We need the lid that closes a servo's underside over its motor end, circuit board and lead. Take z from the lid's outer face and y from mid-length toward the lead, with x = 0 on the centre line.

The case above is 35×15, with its seam at z 7 and a lip 13.14 wide hanging to z 6.2 from y -4.17 to 13.77. A Ø12 motor at y -10.6 ends at z 2; its tags and wires reach z 1.2 between y -9.6 and the board. The board's underside is at z 6.2, and its plugs hang to z 4.55. A 4 mm foam pad must press on them by about a quarter.

The lead leaves the end wall at z 5.6 in a rubber grommet with a neck 5.3×3.1 and a groove 1 mm long. Four M1.6 screws, heads Ø2.8×0.85, enter from below at 11.2×31.2; nothing may stand out of the base. Yearly need: 2,000.

The lid is a shallow tray, open upward, so two milling set-ups make it: pocket, notch and holes from the seam side, then the outer face. It is 6061-T6, tumbled and clear anodised.

The main floor is at z 1.6. That leaves 4.55 - 1.6 = 2.95 mm for the 4 mm pad, a squeeze of 26%. Under the motor's tags the floor drops to 0.8 mm, which clears the wires by 0.4 mm.

Side walls are 0.9 mm. The motor's 12.4 mm room leaves 0.7 mm at the end wall and 0.4 mm beside two of the screw holes.

Each corner has an open recess 1 mm deep, so the 0.85 mm screw heads stay inside the base.

The grommet drops into a notch 5 mm wide and 2.8 mm deep, open at the seam with a flared mouth. It is 0.3 mm smaller than the rubber neck each way, so closing the case clamps the lead.

CAD program (build123d, mm):

```python
"""Bottom cover."""

from collections import namedtuple
from build123d import *

LENGTH = 35
WIDTH = 15
CORNER_R = 0.5
LOW_SEAM = 7
EDGE = 0.3
SEAM_EDGE = 0.1
OUTPUT_Y = 8.3
SCREW_X, SCREW_Y = 11.2, 31.2
RECESS_SIZE, RECESS_R, RECESS_DEPTH = 4, 2, 1
CLEAR_D = 1.8
MODULE = 0.3
Gear = namedtuple("Gear", "teeth shift thinned topped", defaults=[0])
FAST, SLOW = 0.015, 0.01  # off each tooth, for backlash; the lid needs only the tooth counts, which place the motor
MOTOR_PINION, FIRST_WHEEL = Gear(8, 0.4, FAST, 0.06), Gear(24, -0.4, FAST)
PINION, WHEEL = Gear(10, 0.4, FAST, 0.03), Gear(30, -0.4, FAST)  # the three meshes between the pins
LAST_PINION, OUTPUT_WHEEL = Gear(13, 0.3, SLOW), Gear(41, -0.3, SLOW)


def centres(pinion, wheel):
    return MODULE * (pinion.teeth + wheel.teeth) / 2


PIN_A_Y = OUTPUT_Y - centres(LAST_PINION, OUTPUT_WHEEL)  # the gear pin next to the output
PIN_B_Y = PIN_A_Y - centres(PINION, WHEEL)  # the gear pin next to the motor
MOTOR_Y = PIN_B_Y - centres(MOTOR_PINION, FIRST_WHEEL)
WALL = 0.9
BORE_WIDTH, BORE_LENGTH, BORE_R = WIDTH - 2 * WALL, 27.6, 1.6  # the mouth's width, twice its reach toward the lead, and its corner radius
LOW_MOUTH_Y = (-4.2, BORE_LENGTH / 2)
BAY_WIDTH, BAY_END = 8, LENGTH / 2 - WALL  # between the screw posts
FLOOR_Z, SUMP_Z, SUMP_WIDTH, SUMP_Y = 1.6, 0.8, 10.6, (-12.7, -2.5)  # deeper under the motor's tags
MOTOR_ROOM_D = 12.4
NOTCH_WIDTH = 5
NOTCH_H = 2.8
NOTCH_EDGE = 0.4
UP = (Align.CENTER, Align.CENTER, Align.MIN)


def level(z):
    return Plane.XY.offset(z)


def panel(width, span, radius, z=0):
    """A rounded rectangle on the centre line, between two places along the case."""
    with BuildSketch(level(z)) as sketch:
        with Locations((0, sum(span) / 2)):
            RectangleRounded(width, abs(span[1] - span[0]), radius)
    return sketch.sketch


def face_at(part, z):
    """The largest level face at that height."""
    return part.faces().filter_by(Plane.XY).filter_by_position(Axis.Z, z - 1e-3, z + 1e-3).sort_by(SortBy.AREA)[-1]


def cover_outline(z=0):
    """The cover's outer face: the case's outline less the four screw recesses."""
    with BuildSketch(level(z)) as outline:
        Rectangle(WIDTH, LENGTH)
        with GridLocations(WIDTH, LENGTH, 2, 2):
            RectangleRounded(2 * RECESS_SIZE, 2 * RECESS_SIZE, RECESS_R, mode=Mode.SUBTRACT)
    return outline.sketch


with BuildPart() as cover:
    with BuildSketch(level(RECESS_DEPTH)):
        RectangleRounded(WIDTH, LENGTH, CORNER_R)
    extrude(amount=LOW_SEAM - RECESS_DEPTH)
    chamfer(face_at(cover, LOW_SEAM).edges(), SEAM_EDGE)
    extrude(cover_outline(), RECESS_DEPTH)
    chamfer(face_at(cover, 0).edges(), EDGE)
    # room for board, motor end and lead
    with Locations((0, MOTOR_Y, FLOOR_Z)):
        Cylinder(MOTOR_ROOM_D / 2, LOW_SEAM, align=UP, mode=Mode.SUBTRACT)
    extrude(panel(BORE_WIDTH, LOW_MOUTH_Y, BORE_R, FLOOR_Z), LOW_SEAM, mode=Mode.SUBTRACT)
    extrude(panel(BAY_WIDTH, (OUTPUT_Y, BAY_END), BORE_R, FLOOR_Z), LOW_SEAM, mode=Mode.SUBTRACT)
    extrude(panel(SUMP_WIDTH, SUMP_Y, BORE_R, SUMP_Z), LOW_SEAM, mode=Mode.SUBTRACT)
    chamfer(face_at(cover, LOW_SEAM).inner_wires()[0].edges(), EDGE)
    # notch for the grommet, with a flared mouth
    with BuildSketch(Plane.XZ.offset(-LENGTH / 2)):
        flank = [(NOTCH_WIDTH / 2, LOW_SEAM - NOTCH_H), (NOTCH_WIDTH / 2, LOW_SEAM - NOTCH_EDGE), (NOTCH_WIDTH / 2 + NOTCH_EDGE, LOW_SEAM)]
        Polygon(*flank, *((-x, z) for x, z in reversed(flank)), align=None)
    extrude(amount=2 * WALL, mode=Mode.SUBTRACT)
    with GridLocations(SCREW_X, SCREW_Y, 2, 2):
        Hole(CLEAR_D / 2)

result = cover.part
```
